A robot listens through a small microphone near its own motors. The capsule must be held softly and sealed, so that it hears the room and not the inside of the body.

- Capsule: 9.7 mm across, 4.5 long.
- It sits in a round cup with a bore of 14 mm, closed behind.
- When the body is shut, a flat pad with a 6 mm sound hole comes to rest 5.4 mm from the cup's floor, over the whole mouth.
- The pad must not touch the capsule.
- No glue: the capsule should push in and pull out by hand.
- Indoor use, three robots a year with one microphone each.

One soft ring can hold, seal and damp at once, so the part is a plain foam ring, laser-cut from sheet.

Between capsule and cup there is a gap of (14 - 9.7) / 2 = 2.15 mm. The ring is cut 15 mm outside and 8.9 inside, a free wall of 3.05 mm, so it is squeezed by 30 per cent. That grips the capsule without glue and closes the way round it.

The thickness is 6 mm. The pad presses it to 5.4 when the body closes, and this 0.6 mm seals the sound hole to the capsule. The capsule is only 4.5 mm long, so 0.9 mm of air stays in front of it and the pad does not touch it. Its back rests on the cup's floor, so some motor noise in the plastic can still reach it; this is to be tested.

The model, in build123d:

```python
"""Microphone ring."""

import math
from build123d import *

MIC_RING_D = 15
MIC_RING_BORE = 8.9
MIC_RING_T = 6
CUT = Mode.SUBTRACT
ON_FLOOR = (Align.CENTER, Align.CENTER, Align.MIN)


def across(axis, spot, at, way):
    """The plane at that spot which faces up (+1) or down (-1) the axis."""
    k = "xyz".index(axis)
    return Plane((*spot[:k], at, *spot[k:]), x_dir=(0, 1, 0) if k == 0 else (1, 0, 0), z_dir=[math.copysign(1, way) * (i == k) for i in range(3)])


def boss(axis, spots, d, root, tip, lead=0.0):
    """Round bosses from root to tip, with a chamfer on the tip."""
    with Locations(*[across(axis, s, root, tip - root) for s in spots]):
        Cylinder(d / 2, abs(tip - root) - lead, align=ON_FLOOR)
        if lead:
            with Locations((0, 0, abs(tip - root) - lead)):
                Cone(d / 2, d / 2 - lead, lead, align=ON_FLOOR)


def hole(axis, spots, d, mouth, floor, lead=0.0):
    """Holes from mouth to floor, with a chamfer at the mouth."""
    with Locations(*[across(axis, s, mouth, floor - mouth) for s in spots]):
        Cylinder(d / 2, abs(floor - mouth), align=ON_FLOOR, mode=CUT)
        if lead:
            Cone(d / 2 + lead, d / 2, lead, align=ON_FLOOR, mode=CUT)


outside = MIC_RING_D
inside = MIC_RING_BORE
z0 = 0
z1 = MIC_RING_T

with BuildPart() as part:
    boss("z", [(0, 0)], outside, z0, z1)
    hole("z", [(0, 0)], inside, z0, z1)

result = part.part
```
